The arms of an inspection drone are thin aluminium tubes that carry electrical leads. Their outer ends stand open in dusty, damp tanks and need closing for good.

- Tube: 25 mm outside, 23.4 mm bore, cut square. The end face is the datum.
- A 3 mm pin enters the bore 16.5 mm in from that face, so stay within 14 mm of it.
- On two of the arms a fixed gear stud stands 0.7 mm beyond the end; leave at least 0.4 mm to it.
- The leads leave by a side port much further in. Nothing passes through the end.
- No load but rotor vibration and the part's own weight. It must not work loose.
- Every gram at the end of an arm counts.
- 120 a year.

With no load to carry, this is a light cap with enough side wall to glue. At 120 a year a mould doesn't pay, so it is sintered from PA12 powder.

It is a cup, open toward the inside of the tube. The outside is 23.0 mm, which leaves 0.2 mm all round for adhesive in the 23.4 mm bore. At 8 mm long it offers about 540 mm² of bond and ends 7 mm short of the near side of the pin. End and side walls are both 1.4 mm; a solid plug would only add weight.

The inner rim has a 0.5 mm chamfer so that it starts easily and doesn't scrape all the glue off the bore. There is no flange: the closed face sits flush with the tube's end and takes nothing from the gap to the stud.

The model, in FreeCAD:

```python
"""Boom plug."""

import FreeCAD as App
import Part
from FreeCAD import Vector

BOND = 0.4  # glue gap on the diameter
TUBE_D, TUBE_WALL = 25, 0.8
PLUG_WALL = 1.4
BOOM_PLUG_L = 8


def turned(points):
    """Revolves an outline of (radius, z) about z."""
    corners = [Vector(x, 0, z) for x, z in points]
    section = Part.Face(Part.makePolygon(corners + corners[:1]))
    return section.revolve(Vector(0, 0, 0), Vector(0, 0, 1), 360)


tube_bore = TUBE_D - 2 * TUBE_WALL
length = BOOM_PLUG_L

r = (tube_bore - BOND) / 2
plug = turned([(0, 0), (r, 0), (r, 0.5 - length), (r - 0.5, -length), (r - PLUG_WALL, -length), (r - PLUG_WALL, -PLUG_WALL), (0, -PLUG_WALL)])

result = plug
Part.show(result)
```
